This part closes the underside of a control cabinet. Dimensions are from the middle of the opening, x along its length.

- The opening between the frame members is 960 x 620 mm.
- In each corner a steel plate, level with the frame's underside, reaches inward to x = ±280 and y = ±240. It has an M5 thread at (±410, ±255).
- The 16 mm threaded stem of a levelling foot rises through each corner at (±460, ±290), and must stay free to turn.
- An M16 bulkhead silencer passes through at (-100, 235).
- An M5 earth screw sits at (230, 200).
- Only cables lie on it; no equipment stands there.
- Oil mist and occasional damp from below.
- Ten a year.

Flat sheet is enough where only cables lie. I take 2 mm galvanised steel, laser-cut, with no bends and no paint. The zinc protects it and gives the earth screw a conducting surface.

The sheet is 958 x 618 mm, 1 mm clear of the frame on every side, and lies on the four corner plates. Four 5.5 mm holes meet their M5 threads.

Each corner is notched back to x = 438 and y = 268. The notch edges are 22 mm from the foot's axis, so they clear the 16 mm stem by 14 mm. The inner corner of the notch has a 5 mm radius.

A 16.5 mm hole takes the silencer, and a fifth 5.5 mm hole the earth screw.

The sheet weighs about 9 kg and is held only near its corners, so it will sag some millimetres in the middle. I accept that, as nothing on it needs a level surface.

CAD program (build123d, mm):

```python
"""Cabinet floor."""

from functools import cache
from build123d import *

UP = (0, 0, 1)
CUT = Mode.SUBTRACT


def grid(us, vs):
    return [(u, v) for u in us for v in vs]


def pair(u):
    return (-u, u)


def corners(u, v):
    return grid(pair(u), pair(v))


def at_z(z, spots):
    return [(x, y, z) for x, y in spots]


CLEARANCE = {3: 3.4, 4: 4.5, 5: 5.5, 6: 6.6, 8: 9}
DECK_L = 1040
DECK_W = 700
PROFILE = 40
LONG_L = DECK_L - 2 * PROFILE
SHORT_L = DECK_W - 2 * PROFILE
CORNER_FLOOR_SCREW = (110, 95)
PORT_D = 16.5
FLOOR_EARTH = (230, 200)
EXHAUST_AT = (-100, 235)
INNER_T, FLOOR_NOTCH = 2, 42  # sheet thickness; notch, measured from the opening's corner


def aim(points, way):
    """Places at the points, with z along the way."""
    return [Plane(point, z_dir=way).location for point in points]


def bore(d, points, way, depth):
    """Holes into the face that looks along the way."""
    with Locations(*aim(points, way)):
        Cylinder(d / 2, depth, align=(Align.CENTER, Align.CENTER, Align.MAX), mode=CUT)


def cleared(m, points, way, depth):
    bore(CLEARANCE[m], points, way, depth)


FLOOR_SCREWS = corners(DECK_L / 2 - CORNER_FLOOR_SCREW[0], DECK_W / 2 - CORNER_FLOOR_SCREW[1])


@cache
def make_cabinet_floor():
    with BuildPart() as floor:
        with BuildSketch():
            Rectangle(LONG_L - 2, SHORT_L - 2)
            with GridLocations(LONG_L, SHORT_L, 2, 2):
                RectangleRounded(2 * FLOOR_NOTCH, 2 * FLOOR_NOTCH, 5, mode=CUT)
        extrude(amount=INNER_T)
        cleared(5, at_z(INNER_T, FLOOR_SCREWS + [FLOOR_EARTH]), UP, INNER_T)
        bore(PORT_D, at_z(INNER_T, [EXHAUST_AT]), UP, INNER_T)
    return floor.part


result = make_cabinet_floor()
```
